Inside the owl's fur trunk we need a light, soft body that keeps its shape. You design the front half.

Datum: the middle of the seat, in the plane of the side seam, where the back half joins yours. The fur's outside is 220 mm wide at 69 mm height and 167 mm high. Its seam allowances reach 3.8 mm in from there and are 1.6 mm thick, along the side seam and the centre line. The face's clamp ring, closed at the back, ends 46 mm ahead of the datum, centred 85 mm up. A 3.2 mm cable comes from behind, about 55 mm to one side, meets the ring's back 38 mm out and runs on to its middle.

On the joint sit a 23 mm switch capsule, its floor 154.9 mm up, and two wing leads at 67 mm height on the flanks. The electronics' pocket, 82 x 47 mm, centred 70.5 mm up, reaches 4 mm across the joint. Slack leads need room inside. A press on the capsule can reach 100 N, shared with the back half.

A solid block would be heavy and leave no room for pocket and leads, so this half is a hollow shell of moulded open-cell foam with 5 mm walls. It parts at the joint, and a core forms the hollow.

The outside follows the fur 1.1 mm in. Its front is cut flat at 46 mm, to back the clamp ring. The cable has to pass through that front wall to reach the ring's back, so a window 108 x 22 mm keeps the foam off it.

Grooves take the seam allowances, which would otherwise show as ridges through the fur. Behind the centre groove the foam is thickened inward, so the wall stays about 5 mm there. The side groove needs the same backing: it reaches 4.0 mm in from the fur and the plain hollow starts at 6.1 mm, which would leave the rim that meets the back half only 2.1 mm wide, 3 mm short of a full wall. So this half is thickened 3 mm inward over the last 6 mm to the joint, and its rim is 5.1 mm wide; soft foam strips off the core over such a lip. I ask the back half's designer for the same 3 mm over 6 mm, as the glued joint is only as wide as the narrower rim.

At the crown a half-round socket takes the capsule, with a 5 mm pad under it and a slot for its lead. The foam top is flat at 162 mm. Half of a 10 mm hole at each flank lets the wing leads out. Under 100 N the pad will sink; how far is to be tested.

The model, in CadQuery:

```python
"""Front cushion. Its front wall backs the fur's clamp ring and the loose fibre round it."""

from math import cos, exp, pi, radians, sin
import cadquery as cq

CLOTH, FILL_INSET = 0.8, 1.1  # knit-backed plush, 400 g a square metre
TRIMMED = 3
BODY_HALF, BODY_WAIST, BODY_TOP, BODY_BOTTOM = 110, 69, 167, -2
BODY_FRONT, BODY_BACK = 78, 74
FULL_ABOVE, FULL_BELOW, FULL_ALONG = 2.2, 2.5, 2.1  # 2 is an ellipse, more is fuller
SIDE_SEAM_Y = 0
FLAP_SEAM_Y = 58
LINING_T = 0.5
POCKET_PLAY = 0.6
NET = (44, 0.5)
FOAM_WALL, FOAM_RIB_X, GROOVE_PLAY = 5, 19.5, 0.2
HARNESS_WINDOW, WING_LEAD_D, CROWN_LEAD_SLOT = (108, 22), 10, (26, 6)  # wide, high; across; reach, wide
CROWN_FLAT_Z = 162  # the crown button stands 3.7 above it, so a flat hand meets the button first
FOOT_AT = (42, -36.5, 7)
BELLY_LIFT, BELLY_LIFT_Y, BELLY_LIFT_SPREAD = 7, -35, (27, 22)  # the belly rides up over each foot
WING_FOLD = (110, 0, 67)  # it folds on the flank, where its lead passes
THIN = 1.5
FACE_Y, EYE_Z = -52, 85
CLAMP_BACK = -6
CORE_Z, CORE_W, CORE_D, CORE_LOW, CORE_HIGH = 76, 80, 60, 28, 17
BOOT_LIP_T = 0.8
CUP_R = 11.5
BUTTON_FLANGE_T = 1.2
TACT_TOP = 5
TACT_PRELOAD = 0.2
CROWN_AT = (0, 0, 154.9)
FAR = 400
BUTTON_Z = THIN + TACT_TOP - TACT_PRELOAD
CUP_H = BUTTON_Z + BUTTON_FLANGE_T + THIN
LINING_Y = FLAP_SEAM_Y - CLOTH  # its outer face, and the core's
CORE_MIDDLE_Z = CORE_Z + (CORE_HIGH - CORE_LOW) / 2
POCKET_W, POCKET_H, POCKET_D = CORE_W + 2 * POCKET_PLAY, CORE_LOW + CORE_HIGH + 2 * POCKET_PLAY, CORE_D + BOOT_LIP_T  # inside; D from the floor's outer face to the lining
POCKET_FLOOR_Y = LINING_Y - LINING_T - POCKET_D
CUSHION_FRONT, CUSHION_BACK = FACE_Y - CLAMP_BACK, LINING_Y - 2 * LINING_T


def slab(x=(-FAR, FAR), y=(-FAR, FAR), z=(-FAR, FAR)):
    return cq.Workplane(origin=(x[0], y[0], z[0])).box(x[1] - x[0], y[1] - y[0], z[1] - z[0], centered=False)


def oval(angle, half, high, full):
    """The point of a superellipse in that direction."""
    r = (abs(cos(angle) / half) ** full + abs(sin(angle) / high) ** full) ** (-1 / full)
    return r * cos(angle), r * sin(angle)


def stuffed(rings, inset, axis):
    """A loft through closed rings of points, or the room that lies inset inside it. The end rings are flat, square to axis."""
    wires, last = [], len(rings) - 1
    for j, ring in enumerate(rings):
        points = []
        for k, p in enumerate(ring):
            along = rings[min(j + 1, last)][k] - rings[max(j - 1, 0)][k]
            points.append(p + along.cross(ring[(k + 1) % len(ring)] - ring[k - 1]).normalized() * inset)
        if j in (0, last):
            level = sum(p.dot(axis) for p in points) / len(points)
            points = [p + axis * (level - p.dot(axis)) for p in points]
        edge = cq.Edge.makeSpline(points, periodic=True, parameters=list(range(len(points) + 1)))
        wires.append(cq.Wire.assembleEdges([edge]))
    return cq.Solid.makeLoft(wires)


def body_point(around, ahead):
    """On the fur: around from the crown toward +x, ahead from the side seam toward the face."""
    up = cos(around) > 0
    z, x = oval(around, BODY_TOP - BODY_WAIST if up else BODY_WAIST - BODY_BOTTOM, BODY_HALF, FULL_ABOVE if up else FULL_BELOW)
    size, y = oval(ahead, 1, 1, FULL_ALONG)
    x, y = x * size, -y * (BODY_FRONT if ahead > 0 else BODY_BACK)
    over_foot = sum(exp(-((x - s * FOOT_AT[0]) / BELLY_LIFT_SPREAD[0]) ** 2 - ((y - BELLY_LIFT_Y) / BELLY_LIFT_SPREAD[1]) ** 2) for s in (-1, 1))
    return cq.Vector(x, y, BODY_WAIST + z * size + BELLY_LIFT * over_foot * (not up))


def plush_body(inset, count=48):
    """The trunk, with a flat seat."""
    rings = [[body_point(-pi / 4 - 2 * pi * k / count, radians(ahead)) for k in range(count)] for ahead in range(-88, 49, 8)]
    trunk = cq.Workplane(obj=stuffed(rings, inset, cq.Vector(0, 1, 0)))
    return trunk.cut(slab(z=(-FAR, inset)))


def seam_grooves():
    """The allowances of the side seam and the centre seam lie in these."""
    half = CLOTH + GROOVE_PLAY
    cross = slab(y=(SIDE_SEAM_Y - half, SIDE_SEAM_Y + half)).union(
        slab((-half, half), (CUSHION_FRONT - GROOVE_PLAY, FLAP_SEAM_Y))
    )
    round_switch = cq.Workplane(origin=CROWN_AT).circle(CUP_R + 1 - GROOVE_PLAY).extrude(FAR)
    return cross.cut(plush_body(half + TRIMMED)).cut(round_switch)


def cushion_room(wall=FOAM_WALL):
    """The hollow, less a bead behind each seam's groove and a pad under the crown switch."""
    beside_joint = wall + CLOTH + GROOVE_PLAY  # a full wall beyond the side seam's groove
    beads = (
        slab((-wall, wall))
        .union(slab(y=(SIDE_SEAM_Y - beside_joint, SIDE_SEAM_Y + beside_joint)))
        .cut(plush_body(FILL_INSET + TRIMMED + wall))
    )
    return (
        plush_body(FILL_INSET + wall)
        .intersect(slab(y=(CUSHION_FRONT + wall, CUSHION_BACK - wall), z=(-FAR, CROWN_FLAT_Z - wall)))
        .cut(beads)
        .cut(slab((-FOAM_RIB_X, FOAM_RIB_X), z=(CROWN_AT[2] - wall, FAR)))
    )


def cushion_openings():
    """The way of the pocket, the switch's socket, and the ways of leads. Each runs along y, or is halved by the joint."""
    x, y = POCKET_W / 2 + LINING_T, POCKET_H / 2 + LINING_T
    reach, wide = CROWN_LEAD_SLOT
    pocket = slab((-x, x), (POCKET_FLOOR_Y, FAR), (CORE_MIDDLE_Z - y, CORE_MIDDLE_Z + y + NET[1]))
    socket = (
        cq.Workplane()
        .circle(CUP_R)
        .extrude(2 * CUP_H)
        .union(slab((-reach, 0), (-wide / 2, wide / 2), (0, 2 * CUP_H)))
        .union(slab((-reach, -CUP_R - FOAM_WALL), (-wide / 2, wide / 2), (-2 * FOAM_WALL, 0)))
        .translate(CROWN_AT)
    )
    cutters = pocket.union(socket)
    for s in (-1, 1):
        start = (s * WING_FOLD[0] - 3 * FOAM_WALL, *WING_FOLD[1:])
        cutters = cutters.union(cq.Workplane("YZ", origin=start).circle(WING_LEAD_D / 2).extrude(6 * FOAM_WALL))
    window = (
        cq.Workplane("XZ", origin=(0, CUSHION_FRONT - 1, EYE_Z))
        .slot2D(*HARNESS_WINDOW)
        .extrude(-FOAM_WALL - 2)
    )
    return cutters.union(window)


result = (
    plush_body(FILL_INSET)
    .intersect(slab(y=(CUSHION_FRONT, SIDE_SEAM_Y), z=(-FAR, CROWN_FLAT_Z)))
    .cut(seam_grooves())
    .cut(cushion_room())
    .cut(cushion_openings())
)
```
